This is the toilet seat of a commode chair for users up to 1,560 N, with an opening of at least 180 x 200 mm; it swings up, and comes off by hand for cleaning. From the middle of its hinge axis, the pin is a 22.2 mm steel tube, free for the seat's hinge between 72 and 112 mm on each side; a like tube lies 321 mm in front at the same height, and midway between them, 158 mm to each side, is the point of a V-shaped 12.7 mm rail, its crown 3.4 mm below the axis, able to take 630 N down and 250 N outward. A pail centred 160.5 mm in front has its rim 2.6 mm above the axis and its folded handle up to 11.6 mm above it and out to 148.8 mm in radius, and must carry no body weight; 60,000 seats a year.

PP is tough, washable and springy enough for snap hinges. The ring is 324 mm wide with a 206 x 230 mm opening and 4 mm walls, open and ribbed below so that it moulds evenly.

Resting only on the two tubes, each side would span 321 mm and see about 100 MPa, against a yield near 30. So a closed box foot, 42 mm long with three webs, stands on each rail. Its inner lip reaches 4 mm below the rail's crown and takes the outward thrust, and it clears the pail's handle by 1.7 mm. Three smaller feet rest on the front tube. The ribs end 13 mm above the pail's rim and 4 mm above its folded handle; whether the smaller gap stays open at full load is to be tested.

Two clamps, 40 mm long with a 22.5 mm bore and a 20.8 mm mouth, snap over the rear tube; side slides form them. A drip lip surrounds the opening. Stress at the rear edge and the feet's corners may reach yield, and needs a proof load.

CAD program (FreeCAD, mm):

```python
"""Seat."""

from math import acos, cos, radians, sin, sqrt, tan
import FreeCAD as App
import Part
from FreeCAD import Vector

TUBE_D = 22.2  # 7/8 in steel tube
TUBE_R = TUBE_D / 2
ARM_Z = 600
ARM_HALF = 145  # middle of the arm to the axis of a leg
LEAN, SPLAY = 3.5, 4.5  # the legs stand out sideways, and fore and aft
CROSS_Z = 404
CROSS_Y = ARM_HALF + (ARM_Z - CROSS_Z) / cos(radians(LEAN)) * tan(radians(SPLAY))
RAIL_D = 12.7  # 1/2 in steel rod; with the seat's side feet each carries up to 630 N
RAIL_REACH, RAIL_ANGLE, RAIL_BEND_R = 134.5, 34, 20  # a V: its straights from the bucket's axis, their slant, the bend between them
RAIL_PAST, RAIL_DROP = 4, 5  # its end runs past the cross tube's axis, and hangs below that tube
RAIL_Z = CROSS_Z - TUBE_R - RAIL_DROP + RAIL_D / 2
SEAT_EGG = (-164, 162, 168.5, 200)
OPENING_EGG = (-162, 103, 117, 113)
SEAT_LOW, SEAT_TOP = 14, 32
SEAT_EDGE, OPENING_EDGE = (24, 14.5, 11), (24, 12.5, 11)  # width of the slope, height of its knee, radius there
SEAT_CROWN = 50
LIP_DROP = 4.5  # a drip lip round the opening
SEAT_WALL = 4
SEAT_RIB, RIB_LOW = 2.7, 16
RING_RIB_AT = 0.6  # share of the way from opening to edge: outside the bucket's mouth, with room to wipe on both sides
CROSS_RIB_ANGLE = 45  # about the bucket's axis
SIDE_FOOT_X, SIDE_FOOT_KNEE = 150.5, 10  # its inner face, outside the bucket's ears and bail at any turn, and the radius above it
SIDE_FOOT_L, SIDE_FOOT_WEBS = 42, 3
SIDE_CRADLE, CRADLE_TILT = 4, 3  # its inner lip reaches so far below the rail's crown; the hollow rises toward its ends, so that its middle bears first
FOOT_WALL, CRADLE, CRADLE_PLAY = 3.6, 2.5, 0.3  # the front feet are hollowed so deep to the tube; each hollow is so much wider in radius for the coat
BLOCK_X, BLOCK_L, BLOCK_REAR, BLOCK_ROUND = 112, 75, 18, 17.5  # the hinge block
BLOCK_RIBS_X, BLOCK_RIB_Y, BLOCK_RIB_L = (-50, -17, 17, 50), 4, 33
FEET_X, FOOT_FRONT, FOOT_L, FOOT_RIB_L = (-48, 0, 48), 3, 11, 120  # the front feet begin so far before the tube's axis
CLAMP_BORE = 22.5  # runs on the coated 7/8 in tube
CLAMP_MOUTH, CLAMP_WALL, CLAMP_REACH = 20.8, 2.8, 10
SEAT_CLAMP_X = 72  # its inner end, beside the rail, which keeps the seat centred
RIM_R = 141
DRAFT, PIN_DRAFT = 1, 0.55

X, Y, Z = Vector(1, 0, 0), Vector(0, 1, 0), Vector(0, 0, 1)


def slope(angle):
    return tan(radians(angle))


def both_sides(part):
    return Part.makeCompound([part, part.mirror(Vector(), X)])


def in_front(body, y):
    """What of the body lies in front of y."""
    return body.common(Part.makeBox(400, 400, 400, Vector(-200, y - 400, -200)))


def prism(points, along):
    """A closed polygon, extruded."""
    return Part.Face(Part.makePolygon(points + points[:1])).extrude(along)


def lay_along_x(part, start):
    """Turn a round part from z to x, with its seam at the bottom."""
    part.Placement = App.Placement(start, App.Rotation(Y, 90))
    return part


def arc(centre, radius, start, end):
    """The shorter arc between two unit directions from its centre."""
    middle = (start + end).normalize()
    return Part.Arc(centre + start * radius, centre + middle * radius, centre + end * radius).toShape()


RAIL_APEX = RAIL_REACH / cos(radians(RAIL_ANGLE))
RAIL_POINT = RAIL_APEX + RAIL_BEND_R - RAIL_BEND_R / cos(radians(RAIL_ANGLE))  # the middle of its bend
RAIL_STRAIGHT = CROSS_Y / cos(radians(RAIL_ANGLE)) + RAIL_PAST


def rail_rod(d):
    across, along = sin(radians(RAIL_ANGLE)), cos(radians(RAIL_ANGLE))
    end_x, end_y = RAIL_APEX - RAIL_STRAIGHT * across, RAIL_STRAIGHT * along
    bend = RAIL_BEND_R * slope(RAIL_ANGLE)  # from the apex to where the bend begins
    bend_x, bend_y = RAIL_APEX - bend * across, bend * along
    path = Part.Wire([
        Part.LineSegment(Vector(end_x, -end_y, 0), Vector(bend_x, -bend_y, 0)).toShape(),
        Part.Arc(Vector(bend_x, -bend_y, 0), Vector(RAIL_POINT, 0, 0), Vector(bend_x, bend_y, 0)).toShape(),
        Part.LineSegment(Vector(bend_x, bend_y, 0), Vector(end_x, end_y, 0)).toShape(),
    ])
    profile = Part.Circle(Vector(end_x, -end_y, 0), Vector(across, along, 0), d / 2).toShape()
    return path.makePipeShell([Part.Wire([profile])], True, False)


def egg(sizes, inset, z):
    """An oval of tangent arcs."""
    y, half, front, rear = sizes
    side = half - inset
    points = [(side, 0)]
    for sign, length in ((1, rear), (-1, front)):
        nose = half * (half / length) ** 0.7
        flank = (half ** 2 + (length - nose) ** 2 - nose ** 2) / (2 * (half - nose))
        angle = acos((flank - half) / (flank - nose))
        (mid_x, mid_y), (end_x, end_y) = [
            (sign * (half - flank + (flank - inset) * cos(a)), sign * (flank - inset) * sin(a)) for a in (angle / 2, angle)
        ]
        points += [
            (mid_x, mid_y), (end_x, end_y),
            (0, sign * (length - inset)), (-end_x, end_y),
            (-mid_x, mid_y), (-sign * side, 0),
        ]
    points = [Vector(px, y + py, z) for px, py in points]
    return Part.Wire([Part.Arc(*points[i:i + 3]).toShape() for i in range(0, len(points) - 1, 2)])


def egg_body(sizes, rows):
    """Through rows of (inset, z, radius of the blend there)."""
    body = Part.makeLoft([egg(sizes, inset, z) for inset, z, _ in rows], True, True)
    for _, z, radius in rows:
        if radius:
            body = body.makeFillet(radius, [e for e in body.Edges if abs(e.CenterOfMass.z - z) < 0.01])
    return body


def seat_body(wall):
    """The seat's outer shape, or the room one wall inside it."""
    (wide, rise, radius), top = SEAT_EDGE, SEAT_TOP - wall
    return egg_body(SEAT_EGG, [(wall, SEAT_LOW, 0), (wall + 0.4, SEAT_LOW + rise - wall, radius - wall), (wide, top, SEAT_CROWN - wall)])


def opening_body(wall):
    (wide, rise, radius), top = OPENING_EDGE, SEAT_TOP - wall
    flare = (SEAT_TOP - SEAT_LOW - rise) / wide
    return egg_body(OPENING_EGG, [(-wall, SEAT_LOW, 0), (-wall - 0.4, SEAT_LOW + rise - wall * (1 - flare), radius - wall), (-wide - 2, top + 2 * flare, 0)])


def drafted_block(length, width, root, end, draft):
    """A block that narrows from the height of its root to that of its end."""
    inset = abs(end - root) * slope(draft)
    (z1, x1, y1), (z2, x2, y2) = sorted([(root, length / 2, width / 2), (end, length / 2 - inset, width / 2 - inset)])
    return Part.makeWedge(-x1, z1, -y1, -y2, -x2, x1, z2, y1, y2, x2).rotated(Vector(), X, 90)


def rib(length, width, top, bottom, draft=0.5, at=((0, 0),)):
    """Drafted ribs that hang from top; length along x and width are those at the root."""
    block = drafted_block(length, width, top, bottom, draft)
    return Part.makeCompound([block.translated(Vector(x, y, 0)) for x, y in at])


RING_RIB_EGG = [a + (b - a) * RING_RIB_AT for a, b in zip(OPENING_EGG, SEAT_EGG)]


def ring_rib():
    outer, inner = [egg_body(RING_RIB_EGG, [(side * SEAT_RIB / 2, RIB_LOW, 0), (side * (SEAT_RIB / 2 + 0.2), SEAT_TOP, 0)]) for side in (-1, 1)]
    return in_front(outer.cut(inner), 1 - CLAMP_R)


def side_foot():
    """A closed box under the seat's edge that straddles the point of a rail; its inner wall ends in the lip that takes the ring's outward thrust."""
    bottom, root = RAIL_Z + RAIL_D / 2 - SIDE_CRADLE - CROSS_Z, FOOT_WALL + 0.4
    skirt, inside = [egg_body(SEAT_EGG, [(inset + draft, bottom, 0), (inset, SEAT_LOW, 0)]) for inset, draft in ((0, 0.3), (SEAT_WALL, -0.3))]
    # the end walls run on as ribs across the ring
    ends = [(RIM_R, -CROSS_Y + side * (SIDE_FOOT_L - root) / 2) for side in (-1, 1)]
    # the webs between them, as far as the ring rib
    web_x, pitch = RING_RIB_EGG[1] - 1 + OPENING_EGG[1] / 2, (SIDE_FOOT_L - root) / (SIDE_FOOT_WEBS + 1)
    webs = [(web_x, -CROSS_Y + (i - (SIDE_FOOT_WEBS - 1) / 2) * pitch) for i in range(SIDE_FOOT_WEBS)]
    foot = (
        rib(root, SIDE_FOOT_L, SEAT_TOP, bottom, PIN_DRAFT, [(SIDE_FOOT_X + FOOT_WALL / 2, -CROSS_Y)])
        .fuse(rib(OPENING_EGG[1], root, SEAT_TOP, bottom, PIN_DRAFT, ends))
        .fuse(rib(OPENING_EGG[1], root, SEAT_TOP, bottom, PIN_DRAFT, webs))
        .common(inside.fuse(seat_body(SEAT_WALL)))
        .cut(opening_body(SEAT_WALL))
    )
    outer_wall = skirt.cut(inside).common(rib(OPENING_EGG[1], SIDE_FOOT_L, SEAT_TOP, bottom, PIN_DRAFT, [(RIM_R, -CROSS_Y)]))
    section = [(0, RIB_LOW), (0, bottom), *[(SIDE_FOOT_X - 0.2 + (SEAT_TOP - z) * slope(PIN_DRAFT), z) for z in (bottom, RIB_LOW)]]
    knee = prism([Vector(x, SIDE_FOOT_L - CROSS_Y, z) for x, z in section], Vector(0, -2 * SIDE_FOOT_L, 0))
    knee = knee.makeFillet(
        SIDE_FOOT_KNEE,
        [e for e in knee.Edges if e.BoundBox.XMin > SIDE_FOOT_X - 1 and e.BoundBox.ZMin > RIB_LOW - 0.1],
    )
    hollow = (
        rail_rod(RAIL_D + 2 * CRADLE_PLAY)
        .rotated(Vector(RAIL_POINT, 0, 0), Y, CRADLE_TILT)
        .translated(Vector(0, -CROSS_Y, RAIL_Z - CROSS_Z - CRADLE_PLAY))
    )
    return foot.fuse(outer_wall).cut(knee).cut(hollow)


def hairline():
    """A hairline gap, 0.1 wide and a few microns high, between the top of the left foot's inner wall and the blend under the seat's edge."""
    (wide, rise, radius), (y, half, _, _) = SEAT_EDGE, SEAT_EGG
    knee = Vector(SEAT_WALL + 0.4 - half, y - 0.04, SEAT_LOW + rise - SEAT_WALL)
    down = (Vector(SEAT_WALL - half, knee.y, SEAT_LOW) - knee).normalize()
    inward = (Vector(wide - half, knee.y, SEAT_TOP - SEAT_WALL) - knee).normalize()
    middle = (down + inward).normalize()
    blend = radius - SEAT_WALL
    centre = knee + middle * (blend / middle.cross(inward).Length)

    # from the wall's outer face to the inner end of the blend
    across = (-SIDE_FOOT_X - FOOT_WALL - 0.2 - centre.x) / blend
    start, end = Vector(across, 0, sqrt(1 - across ** 2)), Vector(-inward.z, 0, inward.x)
    high, low = blend - 0.005, blend - 0.012
    section = Part.Wire([
        arc(centre, high, start, end),
        Part.LineSegment(centre + end * high, centre + end * low).toShape(),
        arc(centre, low, end, start),
        Part.LineSegment(centre + start * low, centre + start * high).toShape(),
    ])
    return Part.Face(section).extrude(Vector(0, 0.1, 0))


CLAMP_R = CLAMP_BORE / 2 + CLAMP_WALL


def hinge_block(wall):
    """The flat deck behind the ring, which rounds down at the rear; or the room under it."""
    top, rear = SEAT_TOP - wall, BLOCK_REAR - wall
    block = drafted_block(2 * (BLOCK_X - wall), BLOCK_L, SEAT_LOW, top, DRAFT).translated(Vector(0, rear - BLOCK_L / 2, 0))
    return block.makeFillet(
        BLOCK_ROUND - wall,
        [e for e in block.Edges if e.BoundBox.ZMin > top - 0.1 and e.BoundBox.YMin > rear - 1],
    )


def clamp_bore(inner_x):
    """The side pin that forms a clamp, drafted outward from the clamp's inner end."""
    length = SEAT_EGG[1]
    pin = Part.makeCone(CLAMP_BORE / 2, CLAMP_BORE / 2 + length * slope(PIN_DRAFT), length)
    return lay_along_x(pin, Vector(inner_x - 1, 0, 0))


def clamp_mouth(width):
    """The flared way into a clamp, from below."""
    half, flare = width / 2, CLAMP_BORE / 2 + 0.5
    section = [(half - 0.1, 0), (0.1 - half, 0), (-half, -5), (-flare, -CLAMP_REACH - 1), (flare, -CLAMP_REACH - 1), (half, -5)]
    return prism([Vector(0, y, z) for y, z in section], Vector(SEAT_EGG[1], 0, 0))


def clamp_pockets():
    """Cored from the side, in front of and behind the web over a seat clamp."""
    ceiling, rear, round_r = SEAT_TOP - SEAT_WALL, BLOCK_REAR - SEAT_WALL - 0.3, BLOCK_ROUND - SEAT_WALL
    front = -CLAMP_BORE / 2
    outer_x, inner_x = BLOCK_X + 1, SEAT_CLAMP_X + SEAT_RIB
    narrowing = (outer_x - inner_x) * slope(0.6)

    # the slanting wall at the rear
    foot = Vector(0, CLAMP_BORE / 2 - 1, 4)
    up = (Vector(0, rear, 11) - foot).normalize()
    inward = Vector(0, -up.z, up.y)

    # the lowest corner of each pocket
    corner_r = 1
    reach = CLAMP_R + corner_r
    front_corner = Vector(0, front + corner_r, sqrt(reach ** 2 - (front + corner_r) ** 2))
    base = foot + inward * corner_r
    along = base.dot(up)
    rear_corner = base + up * (sqrt(along ** 2 - base.dot(base) + reach ** 2) - along)
    to_front, to_rear = front_corner * (1 / reach), rear_corner * (1 / reach)
    round_centre = Vector(0, rear - round_r, ceiling - round_r)

    def section(inset, x):
        small, big = corner_r - inset, round_r - inset
        wall = foot + inward * inset
        bend = wall + up * ((rear - inset - wall.y) / up.y)
        rear_walls = Part.makePolygon([rear_corner - inward * small, bend, round_centre + Y * big])
        front_walls = Part.makePolygon([round_centre + Z * big, Vector(0, front + inset, ceiling - inset), front_corner - Y * small])
        wire = Part.Wire([
            arc(front_corner, small, Y * -1, to_front * -1),
            arc(Vector(), CLAMP_R + inset, to_front, to_rear),
            arc(rear_corner, small, to_rear * -1, inward * -1),
            *rear_walls.Edges,
            arc(round_centre, big, Y, Z),
            *front_walls.Edges,
        ])
        return wire.translated(Vector(x, 0, 0))

    pockets = Part.makeLoft([section(0, outer_x), section(narrowing, inner_x)], True, True)
    half = SEAT_RIB / 2
    web = prism(
        [Vector(outer_x, -half, 0), Vector(outer_x, half, 0), Vector(inner_x, half + narrowing, 0), Vector(inner_x, -half - narrowing, 0)],
        Vector(0, 0, SEAT_TOP),
    )
    return pockets.cut(web)


def make_seat():
    clamp_w, front_y = BLOCK_X - SEAT_CLAMP_X, -2 * CROSS_Y

    # the ribbed underside
    room = (
        in_front(seat_body(SEAT_WALL), 1 - CLAMP_R)
        .fuse(hinge_block(SEAT_WALL))
        .cut(opening_body(SEAT_WALL))
        .cut(ring_rib())
    )
    cross_rib = rib(OPENING_EGG[1], SEAT_RIB + 0.3, SEAT_TOP, RIB_LOW, at=[(RIM_R, 0)])
    for angle in (CROSS_RIB_ANGLE, -CROSS_RIB_ANGLE, 180 + CROSS_RIB_ANGLE, 180 - CROSS_RIB_ANGLE):
        room = room.cut(cross_rib.rotated(Vector(), Z, angle).translated(Vector(0, -CROSS_Y, 0)))
    room = (
        room.cut(rib(2 * BLOCK_X, CLAMP_WALL + 0.3, SEAT_TOP, SEAT_LOW, at=[(0, CLAMP_WALL / 2 - CLAMP_R)]))
        .cut(rib(FOOT_WALL + 0.4, FOOT_RIB_L, SEAT_TOP, RIB_LOW, at=[(x, front_y) for x in FEET_X]))
        .cut(rib(SEAT_RIB, BLOCK_RIB_L, SEAT_TOP, SEAT_LOW, at=[(x, BLOCK_RIB_Y) for x in BLOCK_RIBS_X]))
        .cut(rib(clamp_w + 0.6, BLOCK_RIB_L, SEAT_TOP, SEAT_LOW, DRAFT, [(side * (SEAT_CLAMP_X + clamp_w / 2), BLOCK_RIB_Y) for side in (1, -1)]))
    )

    section = [(-CLAMP_R, SEAT_LOW), (0.4 - CLAMP_R, -CLAMP_REACH), (CLAMP_R - 0.4, -CLAMP_REACH), (CLAMP_R - 0.2, 3), (BLOCK_REAR - 0.5, 10), (BLOCK_REAR, SEAT_LOW)]
    clamp = (
        prism([Vector(SEAT_CLAMP_X, y, z) for y, z in section], Vector(clamp_w, 0, 0))
        .common(rib(clamp_w, 4 * CLAMP_R, SEAT_LOW, -CLAMP_REACH, DRAFT, [(SEAT_CLAMP_X + clamp_w / 2, 0)]))
        .cut(clamp_bore(SEAT_CLAMP_X))
        .cut(clamp_mouth(CLAMP_MOUTH))
    )

    front_tube = lay_along_x(Part.makeCylinder(TUBE_R + CRADLE_PLAY, 2 * BLOCK_X), Vector(-BLOCK_X, front_y, -CRADLE_PLAY))
    lip = egg_body(OPENING_EGG, [(0.2 - SEAT_WALL, SEAT_LOW - LIP_DROP, 0), (-SEAT_WALL, SEAT_LOW, 0)]).cut(
        egg_body(OPENING_EGG, [(-0.2, SEAT_LOW - LIP_DROP, 0), (0, SEAT_LOW, 0)])
    )
    return (
        in_front(seat_body(0), -CLAMP_R)
        .fuse(hinge_block(0))
        .cut(opening_body(0))
        .cut(room)
        .fuse(both_sides(side_foot()))
        # these stand on the front tube
        .fuse(rib(FOOT_WALL, FOOT_L, RIB_LOW, TUBE_R - CRADLE, DRAFT, [(x, front_y - FOOT_FRONT + FOOT_L / 2) for x in FEET_X]))
        .cut(front_tube)
        .fuse(lip)
        .fuse(both_sides(clamp))
        .cut(both_sides(clamp_pockets()))
        .removeSplitter()
        .cut(hairline())
    )


result = make_seat()
Part.show(result)
```
